A measuring antenna of 4 kg bolts to this plate at the end of a rolling tube. Behind the plate is a round spacer. Positions are from the tube's axis.

- Antenna: flat foot with four M6 screws on 67 × 108 mm, the longer side upright.
- Spacer: 70 mm across, with a 37.8 mm pilot, 4 mm long, that enters the plate from behind.
- Six M6 screws on a 56 mm circle, one at the top, go through plate and spacer into the tube's clamp.
- The antenna's cable passes on the axis.
- Roll torque: 4 N m.
- The front must be flat for the antenna's foot.
- No metal this close to the antenna. 20 a year.

Metal is ruled out here, and a flat plate with holes is quick to mill from PVC in one set-up.

The plate is 112 × 136 mm. This leaves 22.5 and 14 mm from the centres of the antenna's holes to the edges, and the corners are rounded to 14 mm. The four holes are 6.6 mm. They lie 63.5 mm from the axis, well outside the 35 mm radius of the spacer, so nuts or heads can be reached from behind.

A 38 mm hole passes the cable and centres the plate on the spacer's pilot. The six screws round it are countersunk 0.2 mm under the front face, so the antenna's foot lies flat over them. At 15 mm thick, the plate keeps about 11 mm under these heads.

The model, in OpenSCAD:

```openscad
// Flange.

$fn = 96;

SUNK = 0.2;  // countersunk heads lie this far under the face
CLEAR = [[4, 4.5], [5, 5.5], [6, 6.6], [8, 9], [14, 14.5]];
CABLE_HOLE = 38;
HUB_SCREW_R = 28;
FLANGE_W = 112;
FLANGE_H = 136;
FLANGE_T = 15;
FLANGE_R = 14;
FLANGE_HOLES = [67, 108];
eps = 0.01;

// Clearance hole and countersink for an ISO 10642 screw, down from z = 0.
module sunk_hole(d, depth) {
    head_r = 1.12 * d + SUNK;
    translate([0, 0, -depth - eps])
        cylinder(h = depth + 2 * eps, d = lookup(d, CLEAR));
    translate([0, 0, -head_r])
        cylinder(h = head_r + eps, r1 = 0, r2 = head_r + eps);
}

module flange() {
    difference() {
        linear_extrude(FLANGE_T)
            difference() {
                offset(r = FLANGE_R)
                    square([FLANGE_W - 2 * FLANGE_R, FLANGE_H - 2 * FLANGE_R], center = true);
                circle(d = CABLE_HOLE);
                // for the antenna's four M6 screws
                for (x = [-1, 1], y = [-1, 1])
                    translate([x * FLANGE_HOLES[0] / 2, y * FLANGE_HOLES[1] / 2])
                        circle(d = lookup(6, CLEAR));
            }
        for (k = [0:5])
            rotate([0, 0, 90 + 60 * k])
                translate([HUB_SCREW_R, 0, FLANGE_T])
                    sunk_hole(6, FLANGE_T);
    }
}

flange();
```
